Design the guided, engraved half of an embossing punch; 300 a year. Datum: working face z = 0, on the axis, x and y seen from above.

- It slides in a 47.82 to 47.85 mm bore. A key 4.76 mm wide, standing 3 mm in, may bear anywhere along it, in four directions. The setter must find the +y direction by eye.
- At z = 109 a flat collar sits on it, held by an M16 × 2 stud reaching 35 mm down.
- The die's ribs are 0.6 mm high with 30° draft. The ring is 23 mm in mean diameter, crest 1 mm. The numeral's crest is 0.6 mm, along (-4.25, 1.5), (-4.25, 4), (7.37, 4), (-3.25, -4), (4.25, -4), with the second and third corners rounded to 2 and 1.5 mm.
- Closed, 1.5 mm mild steel lies between the flats. It must not be cut or coined.

Load: 105 kN, 100,000 times, in oil mist.

Sliding wear and the pressure at the groove lips call for D2 at 58 HRC. The body is turned, milled and engraved soft, then hardened and ground to 47.8 mm, which leaves 0.02 to 0.05 mm of play.

Four keyways, 4.8 mm wide and 3.7 mm deep, run from end to end, so cutter and wheel pass straight through. A flat 4.5 mm high at the nose marks the +y keyway and leads it onto the key.

The grooves follow the ribs' centre lines with round sections of 2.5 and 2 mm diameter, to suit ball cutters. At 0.9 and 0.7 mm deep they stay clear of a sheet lifted by 0.6 mm. Lips of 0.3 mm radius bend the sheet without cutting it.

The M16 thread is 40 mm deep, 5 mm more than the stud needs. Its mouth opens at 60° to 18 mm and serves as the grinding centre. Around the hole the blow gives about 70 MPa.

The part in build123d (millimetres):

```python
"""Punch body. The working face is z = 0; the datum keyway lies toward +y."""

from math import radians, tan
from build123d import *

RING_D = 23
TWO_W, TWO_H = 8.5, 8  # centre line of the numeral; its strokes end round like the cutter
TWO_SLANT, TWO_HOOK, TWO_HOOK_R, TWO_BEND_R, TWO_FOOT = 37, 2.5, 2, 1.5, 7.5
RING_GROOVE, TWO_GROOVE = 2.5, 2  # diameters of their round sections
RING_DEPTH, TWO_DEPTH = 0.9, 0.7  # the sheet never reaches the floor
LIP_R = 0.3
BODY_D, BODY_L, NOSE_CHAMFER = 47.8, 109, 2.4
KEYWAYS, KEYWAY_W, KEYWAY_DEPTH, KEYWAY_R = 4, 4.8, 3.7, 0.5
FLAT_L, FLAT_DEPTH, FLAT_R = 4.5, 3.3, 1  # marks the datum keyway
TAPPED_L, DRILLED_L = 40, 47  # for the collar's stud
CENTRE_D, CENTRE_ANGLE = 18, 60  # the hole's mouth is the grinding centre
STUD_D = 16
STUD_PITCH = 2
EDGE, DRILL_POINT = 0.5, 140
ON_BASE = (Align.CENTER, Align.CENTER, Align.MIN)


def numeral():
    """Centre line of the 2, upright along y: the swan's neck, and the foot."""
    right, top, slant = TWO_W / 2, TWO_H / 2, radians(TWO_SLANT)
    heel = (right - TWO_FOOT, -top)
    with BuildLine() as neck:
        Polyline((-right, top - TWO_HOOK), (-right, top), (heel[0] + TWO_H / tan(slant), top), heel)
        hook, bend = neck.vertices().group_by(Axis.Y)[-1].sort_by(Axis.X)
        fillet(hook, TWO_HOOK_R)
        fillet(bend, TWO_BEND_R)
    with BuildLine() as foot:
        Line(heel, (right, -top))
    return neck.wire(), foot.wire()


def drilled(d, depth):
    """A blind hole down from z = 0, with the drill's point."""
    with BuildPart() as hole:
        with BuildSketch(Plane.XZ):
            point = d / 2 / tan(radians(DRILL_POINT / 2))
            Polygon((0, 0), (0, -depth - point), (d / 2, -depth), (d / 2, 0), align=None)
        revolve(axis=Axis.Z)
    return hole.part


radius, strokes, tapped = BODY_D / 2, numeral(), drilled(STUD_D - STUD_PITCH, DRILLED_L)
with BuildPart() as body:
    Cylinder(radius, BODY_L, align=ON_BASE)
    chamfer(body.edges().sort_by(Axis.Z)[0], NOSE_CHAMFER)
    chamfer(body.edges().sort_by(Axis.Z)[-1], EDGE)
    with Locations((0, 0, BODY_L)):
        add(tapped, mode=Mode.SUBTRACT)
        CounterSinkHole(STUD_D / 2, CENTRE_D / 2, TAPPED_L, CENTRE_ANGLE)
    with BuildSketch(), PolarLocations(radius, KEYWAYS):
        RectangleRounded(2 * KEYWAY_DEPTH, KEYWAY_W, KEYWAY_R)
    extrude(amount=BODY_L, mode=Mode.SUBTRACT)
    with BuildSketch(Plane.YZ), Locations((radius, 0)):
        RectangleRounded(2 * FLAT_DEPTH, 2 * FLAT_L, FLAT_R)
    extrude(amount=radius, both=True, mode=Mode.SUBTRACT)
    with Locations((0, 0, RING_DEPTH - RING_GROOVE / 2)):
        Torus(RING_D / 2, RING_GROOVE / 2, mode=Mode.SUBTRACT)
    for stroke in strokes:
        path = Pos(Z=TWO_DEPTH - TWO_GROOVE / 2) * stroke
        with BuildSketch(Plane(path @ 0, z_dir=path % 0)):
            Circle(TWO_GROOVE / 2)
        sweep(path=path, mode=Mode.SUBTRACT)
        with Locations(path @ 0, path @ 1):
            Sphere(TWO_GROOVE / 2, mode=Mode.SUBTRACT)
    face_edges = body.edges().filter_by_position(Axis.Z, -0.01, 0.01)
    fillet([lip for lip in face_edges if (lip @ 0).length < RING_D / 2 + RING_GROOVE], LIP_R)

result = body.part
```
